- Passes the force of a strong coil spring to the tip of a thin valve spool without pushing it sideways.
- Datum: centre of the spool's ball end, 1.75 mm in radius on a 3.5 mm stem. Heights toward the spring.
- The spool has a 7.5 mm collar whose top is at -3.5 mm.
- Spring: 3 mm wire, 15 mm outside, 9 mm inside. It must be 26 mm long when the adjustable seat at its far end stands at 25 mm.
- That seat has a stem inside the spring. At the tightest setting the stem ends at 12.2 mm; the spool must still lift 1.6 mm, and there the two parts should meet, to spare the spring.
- Force: up to 640 N, changing with every movement of the spool.
- Room: a 16 mm bore, filled with oil.
- 400 a year.

The spring's ends are never quite parallel, so the plate has to rock on the ball. I drill a 5 mm cup with a 118° cone, which touches the ball on a small circle 1.5 mm above its centre. The spring pushes on the flange 1 mm below that centre. The plate thus hangs from its support and rights itself, and the cup leaves 0.75 mm round the spool's stem for the movement.

All 640 N passes through that narrow circle, so the part is turned from case-hardening steel and hardened.

The flange is 15 mm across, like the spring, and 2 mm thick, which leaves 0.5 mm above the spool's collar. An 8.5 mm stem keeps the spring central with 0.25 mm all round. It is 11.6 mm long and ends 10.6 mm above the ball's centre. At the tightest setting it therefore meets the opposite stem after exactly 1.6 mm of lift, with the spring at 23.2 mm.

The part in build123d (millimetres):

```python
"""Spring plate. The centre of the spool's ball end lies at z = 23, and the spring toward +z."""

import math
from collections import namedtuple
from build123d import *

Spring = namedtuple("Spring", "wire outer coils free fitted")
SPOOL_STROKE = 1.6
ADJUSTER_Z = 50
CUT_OFF_STEM = 3.5
CUT_OFF_BALL_Z = 23
SPRING_PLATE_Z = 20
SEAT_T = 2
SEAT_STEM_D = 8.5
CUP_D = 5
CUP_ANGLE = 118
ADJUST_IN = 1.2
CUT_OFF_TOP = SPRING_PLATE_Z + SEAT_T
CUT_OFF_SPRING = Spring(3, 15, 5, 29.9, ADJUSTER_Z - SEAT_T - CUT_OFF_TOP)  # it opens at 280 bar, 60 bar a turn
CUT_OFF_LIFT = SPOOL_STROKE + ADJUST_IN  # the spool has its whole stroke at the highest setting too
SEAT_STEM_L = (CUT_OFF_SPRING.fitted - CUT_OFF_LIFT) / 2  # the two stems keep the spring from going solid


def turned(points):
    """Adds a round piece from the (diameter, z) corners of its outside; a third number is the radius of the arc that ends there, negative if it is hollow."""
    points = [(0, points[0][1])] * (points[0][0] > 0) + points + [(0, points[-1][1])] * (points[-1][0] > 0)
    with BuildSketch(Plane.XZ) as section:
        with BuildLine():
            for a, b in zip(points[-1:] + points, points):
                ends = (a[0] / 2, a[1]), (b[0] / 2, b[1])
                if len(b) == 3:
                    RadiusArc(*ends, b[2])
                else:
                    Line(*ends)
        make_face()
    revolve(section.sketch, Axis.Z)


CUP_TIP_Z = CUT_OFF_BALL_Z + CUT_OFF_STEM / 2 / math.sin(math.radians(CUP_ANGLE / 2))
SPRING_PLATE = [(SEAT_STEM_D, CUT_OFF_TOP + SEAT_STEM_L), (SEAT_STEM_D, CUT_OFF_TOP), (CUT_OFF_SPRING.outer, CUT_OFF_TOP), (CUT_OFF_SPRING.outer, SPRING_PLATE_Z)]

with BuildPart() as plate:
    turned([*SPRING_PLATE, (CUP_D, SPRING_PLATE_Z), (CUP_D, CUP_TIP_Z - CUP_D / 2 / math.tan(math.radians(CUP_ANGLE / 2))), (0, CUP_TIP_Z)])

result = plate.part
```
